- Covers the front of a robot hand's palm and backs its grip pad. Datum: wrist centre; x across, y to the grip, z up.
- Pad: 82 × 28 mm, bonded on at y 11.7, centred at z 99.3. A grip presses it with up to 110 N.
- Behind: a metal gear case, x ±14.5, front face y 9, z 79 to 111.5, with side walls 4.5 thick above z 91.2.
- In that case a wheel of 10.2 mm radius turns about the datum axis, z 82.2 to 88.2. A gear of 5.25 radius turns beside it at x 16.7 to 20.2, y −13.3, z 85.2.
- Top: a deck, face at z 114.5, with M2 threads at (±6, 5). Finger covers begin at x ±19.1; the gap between them must be closed.
- Rear cover: meets at y −11.5, 85 mm wide.
- Below: the thumb's housing swings, top at z 78.7.
- Cooling air from inside must get out at the sides.
- 200 a year, dry rooms.

A 1.5 mm shell can't take 110 N over an 82 mm width by itself, so I send the force into the gear case. Behind the pad a seat 1.2 mm thick fills the gap to the case's front, and two ribs carry on upward in line with its side walls. The seat is cut away round the wheel, leaving 0.4 mm to the teeth.

PA12 sintered from powder suits the number and the shape: slots, an arched bridge and a curved gear guard in one piece, with no mould to pay for.

The bridge closes the gap between the fingers and holds the two countersunk M2 screws in 7.2 mm bosses. It stops 0.2 mm short of each finger cover. The wells above the screws are 4.2 mm wide, down to z 117.8. Sintered holes tend to come out 0.1 to 0.2 mm tight, so in wells of 3.8 mm, the same as the heads, the screws could jam before they seat; at 4.2 mm the heads still have at least 0.2 mm to spare. On each side seven grooves 1.5 mm wide stand at 3 mm pitch; three are cut through over their full height and four in their upper part, which lets the air out. The floor ends 1.7 mm above the thumb's housing. The gear guard hangs lower, to z 78.7, level with that housing's top; the housing swings 60° each way and at the end of its swing still passes 3 mm beside the guard.

The part in build123d (millimetres):

```python
"""Front housing."""

from build123d import *

FINGER_X = 30.8
MODULE = 0.7
WORM_PITCH_D = 8.4
WHEEL_TEETH = 26
WHEEL_W = 6
WHEEL_OUTER_R = 10.2
WHEEL_R = MODULE * WHEEL_TEETH / 2
WORM_OFFSET = WHEEL_R + WORM_PITCH_D / 2
SPUR_MODULE = 0.5
GEAR_TEETH = 19
GEAR_W = 3.5
GEAR_GAP = 0.7
CLEAR = {1.4: 1.6, 1.6: 1.8, 2: 2.2, 2.2: 2.4, 3: 3.4}
SUNK_HEAD_D = 3.8  # M2, head after ISO 7046
SKIN = 1.1
COVER_GAP = 0.3
BASE_HALF = 11.7
PALM_HALF = 42.5
PALM_BACK = -33.8
PALM_SEAM = -11.5
PALM_FRONT = 11.7
PALM_TOP = 114.5
VENT_PITCH = 3
VENT_W = 1.5
VENT_GROOVE = 0.6
HOUSING_Z, HOUSING_WALL, HOUSING_R = 80.4, 1.5, 3
SIDE_VENTS, SIDE_VENT_Y, SIDE_VENT_FROM, SIDE_VENT_TO, SIDE_VENT_SHORT = 7, -9.4, 84, 112.4, 98.4
BRIDGE_TOP, BRIDGE_BACK, BRIDGE_R, BRIDGE_SCREW_Z = 120.2, -22.5, 5.2, 117.8
BRIDGE_SCREWS = [(-6, 5), (6, 5)]
CASE_HALF = 14.5
CASE_WALL = 4.5
CASE_FRONT = 9
CASE_BLOCK_TOP = 91.2
WHEEL_Z = 85.2
WHEEL_ROOM_R = WHEEL_OUTER_R + 0.4
RETAINER_T = 1.5
GEAR_X = CASE_HALF + RETAINER_T + GEAR_GAP
DECK_T = 3
UP = (Align.CENTER, Align.CENTER, Align.MIN)


def slab(x, y, z, mode=Mode.ADD):
    """A box between two values on each axis, in the part being built."""
    with Locations((min(x), min(y), min(z))):
        return Box(abs(x[1] - x[0]), abs(y[1] - y[0]), abs(z[1] - z[0]), align=Align.MIN, mode=mode)


def facing(point, way):
    return Location(Plane(point, z_dir=way))


def bore(point, way, d, depth, lead=0.0, pointed=False):
    """A hole from point along way in the part being built, with a lead-in and a drill's point if asked."""
    with Locations(facing(point, way)):
        Cylinder(d / 2, depth, align=UP, mode=Mode.SUBTRACT)
        if lead:
            Cone(d / 2 + lead, d / 2, lead, align=UP, mode=Mode.SUBTRACT)
        if pointed:
            with Locations((0, 0, depth)):
                Cone(d / 2, 0, 0.3 * d, align=UP, mode=Mode.SUBTRACT)


def sunk(point, way, depth):
    """A countersunk clearance hole for M2."""
    bore(point, way, CLEAR[2], depth, lead=(SUNK_HEAD_D - CLEAR[2]) / 2)


back, top, inner = PALM_SEAM + 0.1, PALM_TOP - 0.1, PALM_HALF - HOUSING_WALL
bridge_half, pinion_r = FINGER_X - BASE_HALF - 0.2, SPUR_MODULE * (GEAR_TEETH / 2 + 1) + 0.4
with BuildPart() as housing:
    slab((-PALM_HALF, PALM_HALF), (back, PALM_FRONT), (HOUSING_Z, top))
    fillet([e for e in housing.edges().group_by(Axis.Z)[0] if e.center().Y > back + 1], HOUSING_R)
    with Locations(facing((GEAR_X - 0.1, -WORM_OFFSET, WHEEL_Z), (1, 0, 0))):  # guard under the pinion
        Cylinder(pinion_r + SKIN, GEAR_W + 1.6, align=UP)
    slab((-PALM_HALF, PALM_HALF), (PALM_BACK, back), (70, top), Mode.SUBTRACT)
    with BuildPart(mode=Mode.SUBTRACT) as room:
        slab((-inner, inner), (back - 1, PALM_FRONT - HOUSING_WALL), (HOUSING_Z + HOUSING_WALL, top + 1))
        fillet([e for e in room.edges().group_by(Axis.Z)[0] if e.center().Y > back], HOUSING_R - HOUSING_WALL)
    slab((-CASE_HALF - RETAINER_T - 0.2, GEAR_X - 0.1), (back, CASE_FRONT), (70, WHEEL_Z), Mode.SUBTRACT)
    seat = (CASE_FRONT, PALM_FRONT - HOUSING_WALL)  # it bears on the swivel case, which takes the grip off the wall and keeps it clear of the wheel
    slab((-CASE_HALF, CASE_HALF), seat, (HOUSING_Z + HOUSING_WALL, CASE_BLOCK_TOP))
    for side in (-1, 1):
        slab((side * (CASE_HALF - CASE_WALL), side * CASE_HALF), seat, (CASE_BLOCK_TOP, PALM_TOP - DECK_T - COVER_GAP))
    bore((0, 0, HOUSING_Z + HOUSING_WALL), (0, 0, 1), 2 * WHEEL_ROOM_R, WHEEL_W + 0.8)  # room for the swivel wheel
    bore((GEAR_X - 1, -WORM_OFFSET, WHEEL_Z), (1, 0, 0), 2 * pinion_r, GEAR_W + 1.4)
    with BuildSketch(Plane.YZ) as arch:
        Polygon((BRIDGE_BACK, PALM_TOP), (PALM_FRONT - HOUSING_WALL, PALM_TOP), (PALM_FRONT - HOUSING_WALL, top - 1), (PALM_FRONT, top - 1),
                (PALM_FRONT, BRIDGE_TOP), (BRIDGE_BACK, BRIDGE_TOP), align=None)
        fillet(arch.vertices().group_by(Axis.Y)[-1], BRIDGE_R)
    extrude(amount=bridge_half, both=True)
    with BuildSketch(Plane.YZ) as vault:
        with Locations((BRIDGE_BACK + HOUSING_WALL, top - 1)):
            Rectangle(PALM_FRONT - BRIDGE_BACK - 2 * HOUSING_WALL, BRIDGE_TOP - HOUSING_WALL - top + 1, align=Align.MIN)
        fillet(vault.vertices().group_by(Axis.Y)[-1], BRIDGE_R - HOUSING_WALL)
    extrude(amount=bridge_half - HOUSING_WALL, both=True, mode=Mode.SUBTRACT)
    for x, y in BRIDGE_SCREWS:
        with Locations((x, y, PALM_TOP)):
            Cylinder(3.6, BRIDGE_TOP - PALM_TOP - 1, align=UP)
        bore((x, y, BRIDGE_SCREW_Z), (0, 0, 1), SUNK_HEAD_D + 0.4, 4)  # the head's well, with room for a sintered hole that comes out tight
        sunk((x, y, BRIDGE_SCREW_Z), (0, 0, -1), 4)
    for side in (-1, 1):
        for depth, short in ((VENT_GROOVE, False), (HOUSING_WALL + 0.1, True)):
            with BuildSketch(Plane.YZ.offset(side * PALM_HALF)):
                for k in range(SIDE_VENTS):
                    start = SIDE_VENT_SHORT if short and k > 2 else SIDE_VENT_FROM
                    with Locations((SIDE_VENT_Y + k * VENT_PITCH, (start + SIDE_VENT_TO) / 2)):
                        SlotOverall(SIDE_VENT_TO - start, VENT_W, rotation=90)
            extrude(amount=-side * depth, mode=Mode.SUBTRACT)

result = housing.part
```
